A rope sheave turns the lifting rope of a climbing robot from vertical to horizontal. It needs a side plate on each face to tie its pin to a steel cross beam.

Take the pin's centre as the datum, with y toward the glass and z up. The pin is 20 mm in diameter. The beam is a tube, 80 mm along y and 40 mm high, with its upper rear corner at y = 95, z = -80. The sheave is 220 mm across. The rope lies on its lower front quarter, and a 10 mm round bar must cross the rim there, at y = 83, z = -83, to hold in a slack rope.

In a 2 g snatch each plate takes 5.7 kN, pulling up and back at 45 degrees. The same plate, turned over, must also serve a sheave below the beam. Outdoor use; 120 a year.

The pull runs at 45 degrees through the pin, and that line passes only about 11 mm from the beam's upper rear corner. So I notch the plate onto that corner, 72 mm along the beam's top and 34 mm down its back. The plate then works almost purely in tension, and the notch places it for welding.

It is 4 mm S355. Across the pin hole, 60 mm of width remains: 5.7 kN / 240 mm² = 24 MPa. The pin bears on 20 x 4 mm with 71 MPa.

The pin hole is 20.2 mm and must be masked when the saddle is painted. The 10 mm bar has a 10.2 mm hole, and about 7 mm of plate is left between it and the notch. The two free corners are rounded to 25 mm.

Laser cutting makes notch, holes and outline together. A flat plate has no hand, so one outline serves both sides of a sheave, above and below the beam.

The model, in CadQuery:

```python
"""Sheave cheek. About the sheave's pin, drawn flat: x here is the brief's y, toward the glass, y here is its z, up, and the thickness runs along the pin.
The notch sits on a corner of the saddle beam."""

import math

import cadquery as cq

WELD_GAP = 0.2
ROPE_Y = -2240
BEAM_W = 80
BEAM_H = 40
SADDLE_Y = ROPE_Y + 35
SHEAVE_R = 100
SHEAVE_D = 220
SHEAVE_Y = ROPE_Y - SHEAVE_R
CHEEK_T = 4
KEEPER_D = 10
KEEPER_GAP = 2
KEEPER_R = SHEAVE_D / 2 + KEEPER_GAP + KEEPER_D / 2
KEEPER = (KEEPER_R * math.cos(math.radians(-45)), KEEPER_R * math.sin(math.radians(-45)))
PIN_D = 20

back, top = SADDLE_Y - BEAM_W / 2 - SHEAVE_Y, BEAM_H / 2 - SHEAVE_R
front, under = back + BEAM_W - 8, top - BEAM_H + 6
outline = [(back, top), (front, top), (front, top + 20), (-10, 47), (-50, -15), (back - 30, under), (back, under)]

cheek = (
    cq.Workplane("XY")
    .polyline(outline)
    .close()
    .extrude(CHEEK_T)
    .edges("|Z")
    .sort(lambda e: e.Center().x)[:2]
    .fillet(25)
    .faces(">Z")
    .workplane(origin=(0, 0, 0))
    .hole(PIN_D + 0.2)
    .pushPoints([KEEPER])
    .hole(KEEPER_D + WELD_GAP)
)

result = cheek
```
